Thirteen cables rise through the middle of a robot's first axis. They need a fixed tube that keeps them off the gearing and keeps the grease in.

Heights are from the underside of the base's iron deck. The tube is fitted from below, last, into a Ø61 bore that runs 21 mm up through the deck. Above it a gear and a reducer's input shaft with Ø66 bores turn round the tube at up to 1600 rpm. A rotary lip seal for a Ø60 shaft sits in the turret from 134 to 142, with its lip at 136, and swings ±170° on the tube. A plastic guide with a Ø52 neck hangs into the tube's mouth from 142 down to 128 and turns with the turret.

The cables twist and rub at the lower end. 300 a year.

Two diameters are given: Ø60 outside for the seal, and a bore that clears the Ø52 neck. I choose a Ø54 bore, which leaves 1 mm round the neck and a 3 mm wall. Outside, the gearing passes 3 mm away.

The foot is 0.08 mm over the Ø61 bore for 19 mm and is pressed in, so no screws are needed. A Ø64 collar, 5 mm high, comes up against the deck and sets the height. The top ends at 141, 1 mm under the guide's shoulder. Its last 3.5 mm taper by 2 mm a side, because the tube is pushed up through a seal that is already in place and must spread the lip without cutting it. Handbooks ask for an end of Ø56 or less under a Ø60 seal, and this one is Ø56. With 1 mm a side it is Ø58, and the lip, which points down toward the tube, can catch on it and fold. The taper starts at 137.5, 1.5 mm above the lip, which so runs on the full Ø60. The chamfer inside the top is only 0.5 mm, to leave an edge 0.5 mm wide.

The lower inner edge has a 3 mm radius where the cables bend over it.

C45 steel gives a sound seal track. It is turned from thick-walled tube, whose bore stays as it comes, and blackened.

CAD program (CadQuery, mm):

```python
"""Cable tube of the first axis, upright as fitted. z = 0 is the floor under the base; the deck's underside, from which the brief measures, is at z = 62."""

import cadquery as cq

DECK_Z, DECK_UNDER = 85, 62  # top and underside of the deck; the tube's bore ends in a recess 2 deep in the top
J1_TUBE_D, J1_TUBE_BORE, J1_TUBE_SEAT, J1_TUBE_TOP = 60, 54, 61, 203
J1_PRESS = 0.08  # on the diameter of the cable tube
MOUTH = 3  # radius of the edges that cables bend over
J1_TUBE_PROFILE = [(J1_TUBE_BORE / 2, DECK_UNDER - 5), (32, DECK_UNDER - 5), (32, DECK_UNDER), ((J1_TUBE_SEAT + J1_PRESS) / 2, DECK_UNDER), ((J1_TUBE_SEAT + J1_PRESS) / 2, DECK_Z - 4),
                   (J1_TUBE_D / 2, DECK_Z - 2), (J1_TUBE_D / 2, J1_TUBE_TOP - 3.5), (J1_TUBE_D / 2 - 2, J1_TUBE_TOP), (J1_TUBE_BORE / 2 + 0.5, J1_TUBE_TOP), (J1_TUBE_BORE / 2, J1_TUBE_TOP - 0.5)]  # the taper at the top spreads the seal's lip

result = (
    cq.Workplane("XZ")
    .polyline(J1_TUBE_PROFILE)
    .close()
    .revolve(360, (0, 0, 0), (0, 1, 0))
    .faces("<Z")
    .edges(cq.selectors.RadiusNthSelector(0))
    .fillet(MOUTH)
)
```
